- Propeller for a 7-inch quadcopter, turning anticlockwise seen from above and lifting upward.
- Diameter 178 mm. The next rotor's axis is 200 mm away.
- Datum: the motor's flat seat, Ø12, z up.
- It fits over an M5 stud that stands 15.3 mm above the seat, under a flanged lock nut 6.8 mm high with a Ø11.5 flange. The nut's clamping alone drives it.
- The motor's rim, Ø34.2, lies 3.2 mm below the seat.
- Up to 21,500 rpm at 0.3 N m, about 28 N of thrust, in bursts of seconds.
- −20 to 45 °C; grass strikes are normal.
- 20,000 a year.

Grass strikes call for a tough plastic, and twisted blades at 20,000 a year call for a mould: polycarbonate, injection moulded.

Three blades share the load. At 64 mm radius the blade rises 3.2 mm over 12.5 mm, a pitch of 2π × 64 × 0.256 = 103 mm. Thickness falls from 2.15 mm near the root to about 1.3 mm at the tip, and the trailing edge ends in a 0.4 mm land so that it fills.

At full speed a blade of about 1.9 g pulls with some 400 N, or 20 MPa over about 20 mm² at the hub. Thrust of 9.3 N a blade, some 55 mm further out, would by itself bend that section to about 93 MPa, more than polycarbonate bears. The pull straightens the blade and relieves part of this, but how much is uncertain, so a spin test must come before release.

The hub, Ø14 × 7.5 mm, leaves half the stud's height for the nut. Its bore is 5.05 mm at the top and widens downward with the draft. Six Ø2 cores thin the hub so that it cools evenly. Under the blades only the lower half of the mould can form the hub's side, and a side that widened downward there too would be an undercut of up to 0.09 mm. So it narrows downward by 1° under the blades, and also below the parting line, which slants down from each blade to the next and where the side steps in by up to 0.2 mm. The hub's foot is Ø13.5, still wider than the Ø12 seat, and leaves a 1 mm wall outside the cores.

The model, in CadQuery:

```python
"""Anticlockwise propeller."""

import math
import cadquery as cq

BLADES, HUB_D, HUB_H, HUB_BORE, HUB_DRAFT = 3, 14, 7.5, 5.05, 1
HUB_CORES, HUB_CORE_D, HUB_CORE_R, HUB_CORE_DEPTH = 6, 2, 4.75, 5
HUB_PARTING = [(-4.4, 0), (-4.4, 1.6), (4.8, 5.9), (6.5, 1.5), (8, 1.5), (8, 0)]  # y and z: the lower mould half's share of the hub's side; its top runs inside the blade, then slants down to the next one
BLADE_LAND, BLADE_CAMBER = 0.4, 0.04  # the round nose and the trailing edge end in this land; the taper to it is shorter than a racing propeller's, so that it fills
BLADE = [  # radius; y and z of the leading edge; y and z of the trailing edge; thickness
    (4, 4.6, 5.6, -4.4, 1.7, 2.2), (14, 8.1, 6.4, -5, 0.8, 2.15), (24, 10.7, 6.8, -4.7, 0.5, 2), (34, 12.2, 6.9, -3.7, 0.6, 1.8),
    (44, 12.9, 6.8, -2.4, 1.3, 1.6), (54, 12.8, 6.6, -1.2, 2.3, 1.45), (64, 12, 6.4, -0.5, 3.2, 1.4), (74, 10.5, 6.3, -0.2, 3.9, 1.35),
    (84, 8.4, 6.2, 0, 4.6, 1.3), (94, 5.7, 6.1, 0.1, 5.2, 1.25)]
PROP_D = 178
BLADE_TIP = [(0, -8, 1), (PROP_D / 2 + 0.9, -8, 1), (PROP_D / 2 - 0.8, 6.6, 5), (60, 19, 1), (0, 19, 1)]  # the tip in plan: round at the leading edge
AEROFOIL = [(0, 0), (0.03, 0.45), (0.12, 0.82), (0.3, 1), (0.5, 0.97), (0.75, 0.84), (0.88, 0.66), (0.96, 0.36), (1, 0)]  # share of the chord, share of the thickness


def outline(corners, height):
    """A prism through (x, y, radius) corners."""
    prism = cq.Workplane("XY").polyline([corner[:2] for corner in corners]).close().extrude(height)
    for x, y, radius in corners:
        prism = prism.edges(cq.selectors.NearestToPointSelector((x, y, height / 2))).fillet(radius)
    return prism


def blade_line(row, face):
    """Points across a blade from its leading edge: its upper face (1), its camber line (0) or its lower face (-1)."""
    x, y0, z0, y1, z1, thickness = row
    slant = math.hypot(y0 - y1, z0 - z1) / (y0 - y1)
    return [cq.Vector(x, y0 + (y1 - y0) * u, z0 + (z1 - z0) * u + 4 * u * (1 - u) * BLADE_CAMBER * (y0 - y1) + face * (BLADE_LAND + (thickness * slant - BLADE_LAND) * full) / 2)
            for u, full in AEROFOIL]


def blade_spline(points):
    """Its parameter is the root of the share of the chord, which makes the nose round."""
    return cq.Edge.makeSpline(points, parameters=[math.sqrt(u) for u, _ in AEROFOIL])


def hub_hollows():
    """The shaft's bore and the cored holes round it, drafted toward the hub's underside."""
    slope = math.tan(math.radians(HUB_DRAFT * 0.7))
    bore = cq.Solid.makeCone(HUB_BORE / 2 + HUB_H * slope, HUB_BORE / 2, HUB_H)
    core = cq.Solid.makeCone(HUB_CORE_D / 2, HUB_CORE_D / 2 - HUB_CORE_DEPTH * slope, HUB_CORE_DEPTH)
    cores = (
        cq.Workplane("XY")
        .polarArray(HUB_CORE_R, 180 / HUB_CORES, 360, HUB_CORES)
        .eachpoint(lambda loc: core.moved(loc))
    )
    return cq.Workplane(obj=bore).union(cores)


def hub_relief():
    """What the hub's side lacks where the lower half of the mould forms it: there it narrows downward."""
    slope = math.tan(math.radians(HUB_DRAFT))
    foot = HUB_D / 2 - 2 * HUB_H * slope
    share = cq.Workplane("YZ", origin=(0.5, 0, 0)).polyline(HUB_PARTING).close().extrude(HUB_D).val()
    core = cq.Workplane(obj=cq.Solid.makeCone(foot, foot + HUB_H * slope, HUB_H)).rotate((0, 0, 0), (0, 0, 1), 180)
    return (
        cq.Workplane("XY")
        .polarArray(0, 0, 360, BLADES)
        .eachpoint(lambda loc: share.moved(loc))
        .combine()
        .cut(core)
    )


def make_anticlockwise_propeller():
    sections = []
    for row in BLADE:
        upper, lower = blade_line(row, 1), blade_line(row, -1)
        sections.append(cq.Wire.assembleEdges([
            blade_spline(upper), cq.Edge.makeLine(upper[-1], lower[-1]),
            blade_spline(lower), cq.Edge.makeLine(lower[0], upper[0])]))
    blade = cq.Workplane(obj=cq.Solid.makeLoft(sections)).intersect(outline(BLADE_TIP, HUB_H + 1)).val()
    blades = cq.Workplane("XY").polarArray(0, 0, 360, BLADES).eachpoint(lambda loc: blade.moved(loc))

    hub = cq.Solid.makeCone(HUB_D / 2, HUB_D / 2 - HUB_H * math.tan(math.radians(HUB_DRAFT)), HUB_H)
    return (
        cq.Workplane(obj=hub)
        .rotate((0, 0, 0), (0, 0, 1), 180)
        .cut(hub_relief())
        .union(blades)
        .cut(hub_hollows())
    )


result = make_anticlockwise_propeller()
```
